A small control board sits on the flat back of a valve-motor housing in a prosthetic knee. Design what covers it.

Datum: centre of the board on the housing's face; y up, z away from the housing.
- Board: 27 x 33 x 0.8 mm, lying on the face, with 2.3 mm holes at x = 0, y = -7 and 13.4. The housing has 1.8 mm pilot holes behind them. The board must be held down there.
- Parts on the board need 3.2 mm of height.
- A foam seal, 1 mm thick and 1.6 wide, runs round both sides and the top, 0.3 mm outside the board. It should be squeezed to 0.7.
- The lower end, at y = -18.5, stays open for leads. A separate cap slides over the last 4 mm from below.
- Splashes to IP54; oil at up to 80 °C close by.
- 4,000 a year.

It sits beside warm oil and has to press evenly on a seal, so I choose PBT with 30% glass: stiff, and stable in heat and damp. It is injection-moulded as a shallow tray that is open at its lower end, with 1 degree of draft.

The rim is 1.6 mm wide, to match the seal, and starts at z = 0.7, which gives the squeeze. The roof is 1.2 mm thick and its inside lies at z = 4.4, so 3.6 mm stays free above the board.

Two bosses of 4.7 mm reach down from the roof to the board at z = 0.8. A tapping screw through each 2.4 mm hole clamps board, lid and seal together. The bosses land on the board, so they also stop the screws from bending the roof or crushing the foam.

The roof's outer edges are rounded by 1 mm, except at the open lower end.

CAD program (build123d, mm):

```python
"""Servo lid."""

import math
from build123d import *

DRAFT = 1
ON_FLOOR = (Align.CENTER, Align.CENTER, Align.MIN)


def drafted(d, length, draft=DRAFT):
    """A diameter, widened by the draft over a length: here a boss, from its tip to the roof."""
    return d + 2 * length * math.tan(math.radians(draft))


GASKET_GAP = 0.7
CASE_FOOT = 7
SERVO_BOARD, SERVO_BOARD_Z, SERVO_HOLES, LID_ROOM, LID_WALL = (27, 33, 0.8), 25.5, [(0, -7), (0, 13.4)], 4.4, 1.2
LID_RIM, LID_INSIDE = 1.6, (SERVO_BOARD[0] / 2 + 0.3, SERVO_BOARD[1] / 2 + 0.3)  # the rim stands on a gasket
SCREW_BOSS = 4.7


def lid_room():
    """It opens into the cap. Two bosses hold the board down."""
    (half, top), thick = LID_INSIDE, SERVO_BOARD[2]
    with BuildPart() as room:
        with BuildSketch(Plane((0, top, GASKET_GAP))):
            Rectangle(2 * half, 3 * top, align=(Align.CENTER, Align.MAX))
        extrude(amount=LID_ROOM - GASKET_GAP, taper=DRAFT)
        with Locations(*[(x, y, thick) for x, y in SERVO_HOLES]):
            Cone(SCREW_BOSS / 2, drafted(SCREW_BOSS, LID_ROOM - thick) / 2, LID_ROOM - thick, align=ON_FLOOR, mode=Mode.SUBTRACT)
    return room.part


half, top = (size + LID_RIM for size in LID_INSIDE)
with BuildPart() as lid:
    with BuildSketch(Plane((0, top, GASKET_GAP))):
        Rectangle(2 * half, top + SERVO_BOARD_Z - CASE_FOOT, align=(Align.CENTER, Align.MAX))
    extrude(amount=LID_ROOM + LID_WALL - GASKET_GAP, taper=DRAFT)
    fillet(lid.edges().group_by(Axis.Z)[-1].sort_by(Axis.Y)[1:], 1)
    add(lid_room(), mode=Mode.SUBTRACT)
    with Locations(*SERVO_HOLES):
        Hole(1.2)

result = lid.part
```
